In a benchtop centrifuge, liquid spilled on the deck can fall through two holes onto the mains drive board. This part keeps it off. Positions are from the centre of four post tops.

- Posts: M3 tapped, at 119 mm to each side and 44 mm to front and rear.
- Board: 250 x 100 mm, centred, its top face 50 mm below the post tops, live at 310 V.
- Drips: from 19 mm holes, 123 mm to each side and 10 mm forward.
- Floor drains: 136 mm to each side, 10 mm to the rear.
- Leads rise behind the board and must stay dry.
- Room: 305 mm wide, 60 mm to the rear, 25 mm above the posts.
- It goes in and out from the front.
- 5 to 40 °C; 1,500 a year.

The part must insulate, resist flame and turn water toward the front and ends. I use 1 mm flame-retardant polycarbonate, cut with a steel-rule die and bent hot along two parallel lines. A metal sheet would need insulating from the 310 V below.

The sheet is 280 mm wide. It passes the board by 15 mm at each end and the outer edge of the drip holes by 7.5 mm, and water leaves its ends close to the drains. At the front a skirt hangs 18 mm down, with its inner face 5 mm ahead of the board, so drops fall clear. At the rear the edge turns up, 8 mm above the top face, and keeps water off the leads. The ends stay flat, which avoids corner folds.

Four 3.4 mm holes take the M3 screws. The bends have a 1 mm inside radius.

The part in OpenSCAD (millimetres):

```openscad
// Drip shield. Sheds what comes through the deck's two holes past the drive board's front and ends; its lip keeps it off the leads at the rear.

$fn = 96;
eps = 0.01;

SIDES = [-1, 1];
CLEAR_M3 = 3.4;
DRIVE_H = 100;
SHIELD_POSTS = [for (s = SIDES, t = SIDES) [s * 119, t * 44]];
DRIP_W = 280;
DRIP_T = 1;
SKIRT_H = 18;
DRIP_LIP = 9;

mid = DRIP_T / 2;
reach = DRIVE_H / 2 + 5.5;
bend_r = 1.5 * DRIP_T;  // in the middle of the sheet; the inside radius of each bend is DRIP_T

function arc(c, r, from, to, n = $fn / 4) =
    [for (i = [0:n]) let (a = from + (to - from) * i / n) c + r * [cos(a), sin(a)]];

// One face of the sheet, d from its middle, from the skirt's foot to the lip's top
function face(d) = concat(
    [[-reach - d, -SKIRT_H]],
    arc([-reach + bend_r, mid - bend_r], bend_r + d, 180, 90),
    arc([reach - bend_r, mid + bend_r], bend_r - d, 270, 360),
    [[reach - d, DRIP_LIP]]
);

module section() {
    upper = face(DRIP_T / 2);
    lower = face(-DRIP_T / 2);
    polygon(concat(upper, [for (i = [len(lower) - 1:-1:0]) lower[i]]));
}

module shield() {
    difference() {
        rotate([90, 0, 90])
            linear_extrude(DRIP_W, center = true)
                section();
        for (p = SHIELD_POSTS)
            translate([p[0], p[1], -eps])
                cylinder(d = CLEAR_M3, h = DRIP_T + 2 * eps);
    }
}

shield();
```
